The forearm of a picking robot runs from the elbow casting to the first wrist housing. Measure from the elbow's shoulder; the wrist's shoulder is 249.3 mm away.

Both neighbours have a 66.93 mm spigot and a 75 mm rim. The elbow's spigot is 40 mm long and will be bonded for good; the wrist's is 10 mm long and must come off. Each has six M3 threads pointing outward, 5.5 mm from its shoulder, at 0°, 60° and so on, and a hole for a 3 mm radial dowel at 150°.

At the wrist end a closed rubber band, 9.5 mm wide with its lip and made for a seat 73 mm across, must cover the screws. Wires run inside. The elbow end sees up to 150 N·m and the wrist end 28. Outdoors; two a year.

Both rims are 75 mm, so the tube is too, and its outside runs on from theirs. It is made from drawn 6061 tube, faced, grooved and bored at both ends, then drilled and anodised.

The seats are bored to 67 mm, 41 mm deep at the elbow and 11 mm at the wrist, each 1 mm longer than its spigot. Between them the bore is 66 mm. At the elbow the wall is 4 mm, and 150 N·m bends it with under 12 N/mm², even through the screw holes. The epoxy there is sheared with 150,000 / (π x 33.5² x 40) = 1.1 N/mm².

Six countersunk M3 screws at each end lie flush, and a 3 mm dowel sets the angle. At the wrist the last 9.5 mm are turned down to 73 mm, so the rubber band sits against a shoulder and covers the screws. Two shallow grooves, 0.3 mm deep, set off a collar at each end.

The model, in CadQuery:

```python
"""Forearm tube."""

import math
import cadquery as cq

CLEARANCE = {2.5: 2.9, 3: 3.4, 4: 4.5, 5: 5.5, 6: 6.6, 8: 9, 10: 11}
LEAD_IN = 0.5


def polar(radius, angle, z=0):
    return (radius * math.cos(math.radians(angle)), radius * math.sin(math.radians(angle)), z)


def radial(diameter, angle, z):
    """A workplane on the outside of the tube, facing away from the axis."""
    return cq.Workplane(cq.Plane(origin=polar(diameter / 2, angle, z), xDir=(0, 0, 1), normal=polar(1, angle)))


FOREARM = 392.3
SKIRT = 11
SPIGOT = 10
SCREW_LINE = 5.5
BRIGHT_RIM = 1.7
FLAT_RING = 1
COUNTERSINK = 6.8

# The small joint module
SMALL_RIM = 75  # across each coupling
SMALL_SHOULDER = 43  # x of the branch's face
SMALL_SPIGOT = 67
SMALL_BODY = 78  # across the housing
COUPLING_SCREWS = 6
DOWEL = 3

FOREARM_BORE = 66
ELBOW_NOSE = 100
ELBOW_SPIGOT = 40  # the forearm tube is bonded on it: the elbow's peak torque shears the epoxy with 1.1 N/mm2

FOREARM_LENGTH = FOREARM - ELBOW_NOSE - SMALL_SHOULDER
FOREARM_RING_SEAT = FOREARM_LENGTH - (SKIRT - BRIGHT_RIM + 0.2)
FOREARM_SEAMS, SEAM_WIDTH, SEAM_DEPTH = (12, FOREARM_LENGTH - 24), 0.8, 0.3  # set off a collar at each end
RING_LEAD_IN = 0.3
BORE_LEAD_IN = 0.1

rim = SMALL_RIM / 2
ring = rim - FLAT_RING
socket = SMALL_SPIGOT / 2
bore = FOREARM_BORE / 2
bore_start = ELBOW_SPIGOT + 1
bore_end = FOREARM_LENGTH - SPIGOT - 1

# (radius, z) up the outside and back down the bore, with a lead-in on each square outer corner
half_section = [
    (rim - LEAD_IN, 0),
    (rim, LEAD_IN),
    (rim, FOREARM_RING_SEAT - RING_LEAD_IN),
    (rim - RING_LEAD_IN, FOREARM_RING_SEAT),
    (ring, FOREARM_RING_SEAT),
    (ring, FOREARM_LENGTH - LEAD_IN),
    (ring - LEAD_IN, FOREARM_LENGTH),
    (socket + LEAD_IN, FOREARM_LENGTH),
    (socket, FOREARM_LENGTH - LEAD_IN),
    (socket, bore_end),
    (bore + BORE_LEAD_IN, bore_end),
    (bore, bore_end - BORE_LEAD_IN),
    (bore, bore_start + BORE_LEAD_IN),
    (bore + BORE_LEAD_IN, bore_start),
    (socket, bore_start),
    (socket, LEAD_IN),
    (socket + LEAD_IN, 0),
]
part = cq.Workplane("XZ").polyline(half_section).close().revolve(360, (0, 0, 0), (0, 1, 0))

for z in FOREARM_SEAMS:
    seam = (
        cq.Workplane("XY", origin=(0, 0, z - SEAM_WIDTH / 2))
        .circle(SMALL_BODY / 2)
        .circle(rim - SEAM_DEPTH)
        .extrude(SEAM_WIDTH)
    )
    part = part.cut(seam)

for outside, z in ((SMALL_RIM, SCREW_LINE), (SMALL_RIM - 2 * FLAT_RING, FOREARM_LENGTH - SCREW_LINE)):
    depth = (outside - SMALL_SPIGOT) / 2 + 0.5
    for k in range(COUPLING_SCREWS):
        place = radial(outside, 360 * k / COUPLING_SCREWS, z)
        part = part.copyWorkplane(place).cskHole(CLEARANCE[3], COUNTERSINK, 90, depth)
    # For the radial dowel at each end of the forearm tube
    part = part.copyWorkplane(radial(outside, 150, z)).hole(DOWEL, depth)

result = part
```
